- Supports the upper run of a pool robot's rubber track between the wheels, and carries the side cover.
- Datum: axle height, midway between the wheels, in the plane of the chassis posts' ends; outboard positive.
- Posts: 8.4 mm across, with pilot holes for 3.5 mm screws, at 22 mm fore and aft, 61 mm up, and at the middle, 49 mm down.
- Track: from −12.5 to +26.5 mm, with a lip over its inboard 3 mm. Unsupported, its tooth tips run 78 mm up. Tension about 14 N, speed 11 m/min.
- Side cover: its rims' inner faces lie 73.6 mm up and 74.1 mm down. Each has a window 17 mm wide, from +20 to +23.5 mm. Three tubes inside it end at +2.5 mm, in line with the posts.
- The cover comes on and off without screws.
- Pool water, grit. 60,000 a year.

The track's teeth slide on this part all day in water, and the cover needs springy clips. Acetal suits both, so one moulding does the two jobs.

The shoe is 72 mm long and 24 mm wide. Its crest stands 79.7 mm above the axles, 1.7 mm over the free line of the teeth, so the run always rests on it and can't flap. The shoe is arched to a radius of 750 mm and falls 0.9 mm toward its ends, so teeth meet no sharp step. At 14 N of tension the track presses on it with less than 1 N.

A 2.5 mm web fills the space between posts and cover tubes. Shallow cups fit over the posts and locate it before the screws go in.

Two clips, 2.2 mm thick, reach 18 mm out to their barbs. Passing the rim bends them by 0.8 mm, a strain of about 0.8 %. An opening in the web under the upper barb lets the mould form it without a slide.

The model, in FreeCAD:

```python
"""Track guide. A shoe under the upper run, on a web that is screwed to the chassis from outboard and carries the side cover; z = 0 is the web's outer face."""

import FreeCAD as App
import Part
from FreeCAD import Vector
from math import radians, tan

SIDES = (-1, 1)  # down, up
WALL = 2.5
DRAFT, DEEP_DRAFT = 1, 0.6  # degrees: bosses and ribs; deep walls
ST35 = 3.5
CLEAR = 1.12
AXLE_Z = 89
BAND_R = 80.5
TRACK_ARCH = 2
TOOTH_H = 2.5
COVER_Y = 184
COVER_Z = (12.5, 165)
COVER_POSTS, POST_Y, POST_D = ((-22, 150), (22, 150), (0, 40)), 158, 8.4
GUIDE_X, GUIDE_W, GUIDE_WAIST = 36, 24, 18
COVER_RIM, CLIP_W, CLIP_T, CLIP_WINDOW = 2.4, 16, 2.2, (-8.5, -5)  # two clips of the guide hold a side cover by its rim


def slope(angle):
    return tan(radians(angle))


def post(d, root, tip, x=0, y=0, draft=DRAFT):
    """A round boss or core pin along z, d across at its tip."""
    h = abs(tip - root)
    return Part.makeCone(d / 2 + h * slope(draft), d / 2, h, Vector(x, y, root), Vector(0, 0, tip - root))


def rod(d, z0, z1, x=0, y=0):
    return Part.makeCylinder(d / 2, z1 - z0, Vector(x, y, z0))


def polygon(points):
    """A closed wire through the points."""
    return Part.makePolygon(points + points[:1])


def frame(x0, x1, y0, y1, z, grow=0):
    """A rectangle at height z, grown all round."""
    x0, x1, y0, y1 = x0 - grow, x1 + grow, y0 - grow, y1 + grow
    return polygon([Vector(x0, y0, z), Vector(x1, y0, z), Vector(x1, y1, z), Vector(x0, y1, z)])


def rib(x0, x1, y0, y1, root, tip, draft=DRAFT):
    """A block along z with these sizes at its tip, wider at its root."""
    return Part.makeLoft([frame(x0, x1, y0, y1, root, abs(tip - root) * slope(draft)), frame(x0, x1, y0, y1, tip)], True, True)


def along(corners, x0, x1):
    """A (y, z) outline drawn from x0 to x1."""
    return Part.Face(polygon([Vector(x0, y, z) for y, z in corners])).extrude(Vector(x1 - x0, 0, 0))


CLIP_FACES = [(s, z - AXLE_Z - s * (COVER_RIM + 0.4)) for s, z in zip(SIDES, COVER_Z)]  # the way that each barb points, and the face it stands on
GUIDE_TOP = BAND_R - TOOTH_H + TRACK_ARCH - 0.3
CLIP_Z = COVER_Y - POST_Y + CLIP_WINDOW[0] + 0.8  # crest of the barbs


def clip_face():
    """The outer face of a clip, from its root over the barb to its tip."""
    return [(0, 0), (0.2, CLIP_Z - 1.1), (1.2, CLIP_Z - 0.1), (1.2, CLIP_Z + 0.4), (-0.2, CLIP_Z + 2.8)]


top = GUIDE_TOP


def shoe(z, g):
    """The arched section of the shoe at height z, drawn in by g."""
    def arc(x, drop):
        return Vector(x, top - drop - x * x / 1500, z)

    x = GUIDE_X - g
    return Part.Wire([
        Part.Arc(arc(-x, g), arc(0, g), arc(x, g)).toShape(),
        Part.LineSegment(arc(x, g), arc(x, 3 - g)).toShape(),
        Part.Arc(arc(x, 3 - g), arc(0, 3 - g), arc(-x, 3 - g)).toShape(),
        Part.LineSegment(arc(-x, 3 - g), arc(-x, g)).toShape(),
    ])


hole_y = COVER_POSTS[0][1] - AXLE_Z
half = [(GUIDE_WAIST, CLIP_FACES[0][1]), (GUIDE_WAIST, hole_y - 22), (30, hole_y - 6), (30, top - 2)]
web = polygon([Vector(x, y, -WALL) for x, y in half + [(-x, y) for x, y in half[::-1]]])
guide = Part.Face(web).extrude(Vector(0, 0, WALL))
guide = guide.cut(Part.makeBox(CLIP_W + 0.6, top - CLIP_FACES[1][1], WALL,
                               Vector(-CLIP_W / 2 - 0.3, CLIP_FACES[1][1], -WALL)))  # window under the upper barb
guide = guide.fuse(Part.makeLoft([shoe(-GUIDE_W / 2, 0.15), shoe(0, 0), shoe(GUIDE_W / 2, 0.15)], True, True))

clip = [(-CLIP_T, 0), *clip_face(), (0.4 - CLIP_T, CLIP_Z + 2.8)]
clips = [along([(y + s * u, z) for u, z in clip], -20, 20).common(
             rib(0.3 - CLIP_W / 2, CLIP_W / 2 - 0.3, -100, 100, 0, CLIP_Z + 3, draft=DEEP_DRAFT))
         for s, y in CLIP_FACES]
cups = [post(POST_D + 3.2, -1, -2 * WALL, x, z - AXLE_Z) for x, z in COVER_POSTS]  # cups over the chassis' posts
guide = guide.multiFuse(clips + cups).removeSplitter()

for x, z in COVER_POSTS:
    guide = guide.cut(post(POST_D + 0.2, -2 * WALL, -WALL, x, z - AXLE_Z, draft=4))
    guide = guide.cut(rod(ST35 * CLEAR, -WALL, 0, x, z - AXLE_Z))

result = guide.removeSplitter()
Part.show(result)
```
